Fifty times a year, a belt-worn controller needs a splash-tight housing, open at the front for a screwed lid on 3 mm foam, that fits a pouch 266 mm wide and 52 mm deep at its middle. From the middle of the top wall's rear edge (X across, Z forward), the top wall takes a 106 × 28 × 20 mm valve block inside at X −24, on 3 mm foam and held by three M3 screws at (−54, 11.5), (−54, 27.5) and (6, 11.5), with five air fittings 20 mm apart at Z 19.5 and a silencer at (6, 27.5), plus a 22 mm stop switch at (62, 19.5) and a 12 mm button at (38, 12); valves hang 56 mm below the block. Below them lies a 124 × 64 mm circuit board with screws at 116 × 56 mm; three M8 sockets go through the sides, four M4 screws at X ±74, 90 and 157 mm below the top, hang the box from behind, and four 4 mm tubes leaving to the left must not tug on their fittings.

The valve block, its valves and the board stacked below them need a tub of 180 × 170 mm, 36 mm deep. At 50 a year, with bosses, collars and holes on five sides, it is printed in PA12 powder; a mould would need slides for the holes in its walls.

Floor and end walls are 2.5 mm, and the side walls with the sockets 3.5 mm. Six lid screws stand in bosses along the sides. Two more sit in ears outside the seal, because the top and bottom spans would otherwise bow between corners. Collars 2 mm high round the lid's and valve block's screws stop the 3 mm foam at 2 mm, however hard someone tightens.

The board stands on posts that rise 5.5 mm from the floor. Four bosses on the floor take M4 inserts from behind.

At the left of the top wall stands a comb, 6 mm thick, with four lanes 5 mm apart. Each 4 mm tube snaps in through a 3.2 mm mouth, and the comb takes its pull. In a lane 4 mm wide a tube would slide through and tug on its fitting, so the lanes are 3.6 mm wide and squeeze it by 0.4 mm. The comb's foot starts 1 mm below the top wall's face, inside the wall. If it started on the face, it would stand on only 3 of its 6 mm, because the rest would hang up to 0.6 mm over the tub's rounded corner.

CAD program (FreeCAD, mm):

```python
"""Box tub."""

import math
import FreeCAD as App
import Part
from FreeCAD import Vector

MUSCLES = {"extensor": ((166, 345), (10, 106), 25), "flexor": ((165, 166), (10, 278), -100),
           "ulnar": ((162, 298), (10, 191), 60), "radial": ((167, 49), (10, 12), -65)}
TUBE_D = 4
BOX_W = 180
BOX_H = 170
BOX_D = 36
BOX_WALL = 2.5
BOX_SIDE = 3.5
BOX_R = 8
FOAM_SET = 2
LIMITER_D = 6
LID_EARS, EAR_W = [(-14, 4), (0, -BOX_H - 4)], 9
LID_SCREWS = [(x, y) for x in (-84, 84) for y in (-6, -85, -164)]
HANGERS = [(x, y) for x in (-74, 74) for y in (-90, -157)]
BOARD_AT = (6, -131, 8)
BOARD_HOLES = (116, 56)
PORT_Z = 19.5
MANIFOLD_X = -24
STATIONS = (-40, -20, 0, 20, 40)
GALLERY_Y = 8
MANIFOLD_SCREWS, SILENCER_AT = [(-30, GALLERY_Y), (-30, -GALLERY_Y), (30, GALLERY_Y)], (30, -GALLERY_Y)
STOP_X = 62
STOP_HOLE = 22.3
START_AT = (38, 12)
START_HOLE = 12.2
SOCKET_PLACES = [(-1, -105, 22), (-1, -125, 11), (1, -115, 16)]  # side, y, z: a socket for each sensor lead, and the 24 V socket
COMB_X, COMB_L, COMB_H, COMB_PITCH, COMB_LIP = -82, 6, 23, 5, 0.8  # the tubes snap into a comb on the tub, which takes their pull off the outlets
COMB_GRIP, COMB_FOOT = 0.4, 1  # the lanes are so much narrower than the tubes; the foot starts so deep in the wall, below the rounded corner
FITTING_HOLES = [(at, 10) for at in [*((x, 0) for x in STATIONS), SILENCER_AT]] + [(at, 3.4) for at in MANIFOLD_SCREWS]
COMB_LANES = [PORT_Z + COMB_PITCH * (k - 1.5) for k in range(len(MUSCLES))]
BOARD_SCREWS = [(BOARD_AT[0] + i * BOARD_HOLES[0] / 2, BOARD_AT[1] + j * BOARD_HOLES[1] / 2) for i in (-1, 1) for j in (-1, 1)]
LID_BOSS, INSERT_L, LID_Z = 12, 5, BOX_D + FOAM_SET


def centred_box(x, y, width, length, height):
    """A box that stands on z = 0 around (x, y)."""
    return Part.makeBox(width, length, height, Vector(x - width / 2, y - length / 2, 0))


def rounded_box(x, y, width, length, height, radius):
    """A centred box with rounded upright edges."""
    box = centred_box(x, y, width, length, height)
    upright = [e for e in box.Edges if abs(e.tangentAt(e.FirstParameter).z) > 0.9]
    return box.makeFillet(radius, upright)


def box_rim(side, end):
    """A frame of the tub's plan with the lid screws' bosses."""
    room = centred_box(0, -BOX_H / 2, BOX_W - 2 * side, BOX_H - 2 * end, BOX_D)
    room = room.cut([rounded_box(x, y, LID_BOSS, LID_BOSS, BOX_D, 3) for x, y in LID_SCREWS])
    return rounded_box(0, -BOX_H / 2, BOX_W, BOX_H, BOX_D, BOX_R).cut(room)


def lid_ears():
    """The screws in the middle of the long spans stand outside the seal."""
    ears = []
    r = EAR_W / 2
    for x, y in LID_EARS:
        out = math.copysign(r, y)
        a, b = Vector(x - r, y, BOX_D), Vector(x + r, y, BOX_D)
        arc = Part.Arc(a, Vector(x, y + out, BOX_D), b).toShape()
        sides = Part.makePolygon([b, Vector(x + r, y - out, BOX_D), Vector(x - r, y - out, BOX_D), a])
        ears.append(Part.Face(Part.Wire([arc] + sides.Edges)).extrude(Vector(0, 0, -10)))
    return ears


solids = lid_ears()
solids.append(centred_box(0, -BOX_H / 2, BOX_W - 2 * BOX_SIDE, BOX_H - 2 * BOX_WALL, BOX_WALL))
cuts = []

for x, y in BOARD_SCREWS:
    solids.append(Part.makeCylinder(3.7, BOARD_AT[2], Vector(x, y, 0)))
    cuts.append(Part.makeCylinder(2, INSERT_L + 1, Vector(x, y, BOARD_AT[2] - INSERT_L - 1)))
for x, y in HANGERS:
    solids.append(Part.makeCylinder(5, 10, Vector(x, y, 0)))
    cuts.append(Part.makeCylinder(2.5, 8, Vector(x, y, 0)))
for x, y in LID_SCREWS + LID_EARS:
    solids.append(Part.makeCylinder(LIMITER_D / 2, FOAM_SET, Vector(x, y, BOX_D)))
    cuts.append(Part.makeCylinder(2, INSERT_L + 3, Vector(x, y, LID_Z - INSERT_L - 3)))
for x, y in MANIFOLD_SCREWS:
    solids.append(Part.makeCylinder(LIMITER_D / 2, FOAM_SET, Vector(MANIFOLD_X + x, -BOX_WALL, PORT_Z - y), Vector(0, -1, 0)))

holes = [((MANIFOLD_X + x, PORT_Z - y), d) for (x, y), d in FITTING_HOLES] + [((STOP_X, PORT_Z), STOP_HOLE), (START_AT, START_HOLE)]
for (x, z), d in holes:
    cuts.append(Part.makeCylinder(d / 2, BOX_WALL + FOAM_SET, Vector(x, 0, z), Vector(0, -1, 0)))
for side, y, z in SOCKET_PLACES:
    cuts.append(Part.makeCylinder(4.1, BOX_SIDE, Vector(side * BOX_W / 2, y, z), Vector(-side, 0, 0)))

comb_w = len(COMB_LANES) * COMB_PITCH + 3
comb = Part.makeBox(COMB_L, COMB_FOOT + COMB_H + COMB_LIP, comb_w,
                    Vector(COMB_X - COMB_L / 2, -COMB_FOOT, PORT_Z - comb_w / 2))
comb = comb.cut([Part.makeCylinder((TUBE_D - COMB_GRIP) / 2, COMB_L, Vector(COMB_X - COMB_L / 2, COMB_H, z), Vector(1, 0, 0))
                 for z in COMB_LANES])
solids.append(comb)

part = box_rim(BOX_SIDE, BOX_WALL).multiFuse(solids).removeSplitter()
result = part.cut(cuts).removeSplitter()
Part.show(result)
```
